Stiff core under the soft heated pad of an eyelash curler. Radii are about the vertical axis of the eye; heights z are at the crown of a 26.5 mm arch that all these parts follow.

- Foil heater: 1.8 mm wide, 0.2 mm thick, at 24 mm radius over ±35.5°, underside at z 33.6. An apron 9.6 mm wide hangs from it on the eye side, against radius 23.1.
- Two sensors must touch the apron from the front: a cut-out, 4.4 × 2.5 × 0.8 mm, centred at z 31.3 with its leads downward, and a 1 × 2 mm thermistor bead beside it.
- The silicone pad covers the heater and stands on this part at z 31.
- Housing bay: 26 mm wide, from radius 21.2 to 26.7, with supports at z 29.2.
- On each side of the bay the housing has a flat sill at z 27.5, which this part must clear.
- Load: 18 N downward.
- Heater at 65 °C; the cut-out trips at 72 °C.
- 200,000 needed each year.

Heat rules the material: in a fault the heater passes 72 °C under load, where ABS begins to lose stiffness. I use PA6 with 30 % glass, injection moulded.

The shape is a blade on a flange. The blade is 1.8 mm thick and stands 2.6 mm above the flange, and its top is an unbroken bed for the heater. The flange is 1.8 mm thick, fills the height from z 29.2 to 31 and carries the pad's feet. It stops 0.1 mm short of the bay in front and behind, so the pad can't wander.

The sensors lie in pockets in the blade's eye side, open towards the apron. The cut-out's pocket is 0.8 mm deep, which brings its broad face level with the blade and leaves about 0.9 mm of blade behind it. A channel below it lets the leads out. Behind the blade the flange is cut away over 10 mm to make room for the apron.

The mould parts along the blade, so both pockets lie in the draw.

The model, in CadQuery:

```python
"""Carrier. The blade's top is an unbroken bed for the heater; the sensors sit in pockets in its eye side.

x runs across, z up; d (= -y) runs forward, and the eye's axis stands at d = -17.
"""

from math import cos, radians, sin
import cadquery as cq

PLAN = cq.Plane(origin=(0, 0, 0), xDir=(-1, 0, 0), normal=(0, 0, 1))  # across, d
FRONT = "XZ"  # x, z; its offset is d
FAR = 80  # cutters run this far
PLAY = 0.2
GAP = 0.1
EYE_D = -17
JAW_R = 24
ARCH_R = 26.5
PAD_Z = 35
PAD_W = 3.2
PAD_H = 4
SILL_Z = 27.5
SKIN, FOIL, BLADE_W, BLADE_ANGLE, APRON_W = 1.2, 0.2, 1.8, 35.5, 9.6
FLANGE_R = 26.6
FLANGE_T = 1.8
CUTOUT, CUTOUT_Z, LEAD_WAY = (4.4, 2.5, 0.8), 31.3, 2.4
BEAD, BEAD_Z, BEAD_ANGLE = 1, 30.4, -9.5
COVER_R = 20.1
COVER_T = 1.1
COVER_ANGLE = 46
TONGUE_X = 13.5
RIB = 1
FLANGE_Z = PAD_Z - PAD_H
FOIL_Z = PAD_Z - SKIN - FOIL
COVER_IN = COVER_R + COVER_T
BLADE_IN = JAW_R - BLADE_W / 2
BAY_W = 2 * TONGUE_X - RIB


def polar(r, angle):
    """(x, d) of a point round the eye's axis."""
    return r * sin(radians(angle)), EYE_D + r * cos(radians(angle))


def arch(top):
    """All that lies under an arch in front view."""
    spring = top - ARCH_R
    return (
        cq.Workplane(FRONT)
        .moveTo(-ARCH_R, spring - FAR)
        .lineTo(-ARCH_R, spring)
        .threePointArc((0, top), (ARCH_R, spring))
        .lineTo(ARCH_R, spring - FAR)
        .close()
        .extrude(FAR, both=True)
    )


def band(r0, r1, angle, top, height=None):
    """An arched bar round the eye's axis; without a height it runs far down."""
    bar = (
        cq.Workplane(PLAN)
        .workplane(offset=top + 1)
        .moveTo(*polar(r0, -angle))
        .threePointArc(polar(r0, 0), polar(r0, angle))
        .lineTo(*polar(r1, angle))
        .threePointArc(polar(r1, 0), polar(r1, -angle))
        .close()
        .extrude(-FAR)
        .intersect(arch(top))
    )
    if height:
        bar = bar.cut(arch(top - height))
    return bar


def middle(width):
    """All that lies within a width about the middle plane."""
    return cq.Workplane("XY").box(width, 4 * FAR, 4 * FAR)


def blade(top, height):
    return band(BLADE_IN, BLADE_IN + BLADE_W, BLADE_ANGLE, top, height)


def flange(top, height):
    """A bar that fills the housing bay, less a little play."""
    return band(COVER_IN + GAP, FLANGE_R, COVER_ANGLE, top, height).intersect(middle(BAY_W - PLAY - GAP))


below_sill = (
    cq.Workplane("XY")
    .workplane(offset=SILL_Z + GAP / 2)
    .rect(2 * FAR, 2 * FAR)
    .extrude(-FAR)
)
apron = band(COVER_R, BLADE_IN, BLADE_ANGLE, PAD_Z).intersect(middle(APRON_W + 2 * PLAY))
pocket = (
    cq.Workplane(FRONT)
    .workplane(offset=EYE_D + BLADE_IN + CUTOUT[2])
    .moveTo(0, CUTOUT_Z)
    .rect(CUTOUT[0] + PLAY, CUTOUT[1] + GAP)
    .extrude(-PAD_W)
    .moveTo(0, CUTOUT_Z - PAD_H / 2)
    .rect(LEAD_WAY, PAD_H)
    .extrude(-PAD_W)
)
x, d = polar(BLADE_IN + BEAD / 2, -BEAD_ANGLE)
bead_slot = (
    cq.Workplane(PLAN)
    .workplane(offset=BEAD_Z + 2 * BEAD)
    .moveTo(x, d - BEAD)
    .slot2D(2 * (BEAD - GAP / 2) + BEAD + GAP, BEAD + GAP, 90)
    .extrude(-PAD_H)
)

result = (
    blade(FOIL_Z, FOIL_Z - FLANGE_Z)
    .cut(below_sill)
    .union(flange(FLANGE_Z, FLANGE_T))
    .cut(apron)
    .cut(pocket)
    .cut(bead_slot)
)
```
